Two 5 mm cables run through a steel tube that turns by ±180° with a robot's forearm. They need a smooth, replaceable lining between them and the steel.

- Tube: bore Ø18, 109.3 mm long, with a 0.5 mm chamfer at the front end of the bore and a flat rear end. There is free room ahead of it.
- The cables are threaded first, with Ø12 connectors that can't come off. The lining goes on after them, and in from the rear.
- It stays put without tools or glue, and comes out again with a pull from the rear.
- Behind the tube, a fixed motor's side is 12 mm from the tube's axis.
- Leave the cables at least a 15 mm bore.
- Dry and clean inside. 300 a year.

The connectors stay on, so the lining is a split sleeve that springs over the cables from the side. PA12 is slippery and bends far without breaking. It is printed from powder without a tool, then smoothed with solvent vapour, which reaches the whole bore where the cables slide; tumbling stones would hardly work in there.

The sleeve is Ø17.8 with a 1 mm wall, which leaves a 15.8 mm bore. Its slit is 4 mm wide. To pass a 5 mm cable it opens by 1 mm, which strains the wall by about 0.15% and the thicker collar by about 0.3%.

At the front a barb stands out to Ø18.8 and springs out just ahead of the tube's chamfer, whose slope holds it until a firm pull. On its way through the Ø18 bore it must close by π × 0.8 = 2.5 mm. But a powder print holds a diameter to about ±0.3 mm, and a Ø19.1 barb must close by π × 1.1 = 3.5 mm. With a 3 mm slit it would jam; the 4 mm slit leaves 0.5 mm to spare, and a cable that lies in it still doesn't reach the steel. At the rear a Ø21 collar, 3 mm thick, rests on the tube's end and gives a grip for pulling. It clears the motor by 1.5 mm. The collar's inner edge is rounded by 1.5 mm where the cables enter.

The part in OpenSCAD (millimetres):

```openscad
// Guide liner. Its collar lies on the guide tube's rear end, and its barb springs out just ahead of the front chamfer; a pull on the collar frees it.
// X runs forward along the tube's axis, and the tube's rear end is at x = 56.

$fn = 96;
eps = 0.01;

GAP = 0.3;     // beside a face that is clamped, so that it alone bears

OUTPUT_4_X = 160;
ELBOW_REAR = 55;
GUIDE_WAY = 18;
GUIDE_X = ELBOW_REAR + 1;
GUIDE_FLANGE = [36, 5];
GUIDE_END = OUTPUT_4_X + GAP + GUIDE_FLANGE[1];
LINER_WALL = 1;
LINER_PLAY = 0.2;
LINER_SLIT = 4;
LINER_COLLAR = [21, 3];
LINER_BARB = [0.4, 3];  // sprung over the leads and snapped in once they are through
LINER_ROUND = 1.5;      // at the bore's rear mouth

r = (GUIDE_WAY - LINER_PLAY) / 2;
collar = LINER_COLLAR[0] / 2;
barb = GUIDE_WAY / 2 + LINER_BARB[0];
way = r - LINER_WALL;
rear = GUIDE_X - LINER_COLLAR[1];
catch = GUIDE_END + 0.1;
front = GUIDE_END + LINER_BARB[1];

// Corners (radius, height), with the height along the tube's axis.
module profile() {
    polygon(concat(
        [for (i = [0 : 24])
            let (a = 180 + 90 * i / 24)
            [way + LINER_ROUND * (1 + cos(a)), rear + LINER_ROUND * (1 + sin(a))]],
        [[collar, rear], [collar, GUIDE_X], [r, GUIDE_X], [r, catch],
         [barb, catch], [r, front], [way, front]]
    ));
}

module liner() {
    difference() {
        rotate([90, 0, 90])
            rotate_extrude()
                profile();
        // slit along the top
        translate([rear - eps, -LINER_SLIT / 2, 0])
            cube([front - rear + 2 * eps, LINER_SLIT, 2 * r]);
    }
}

liner();
```
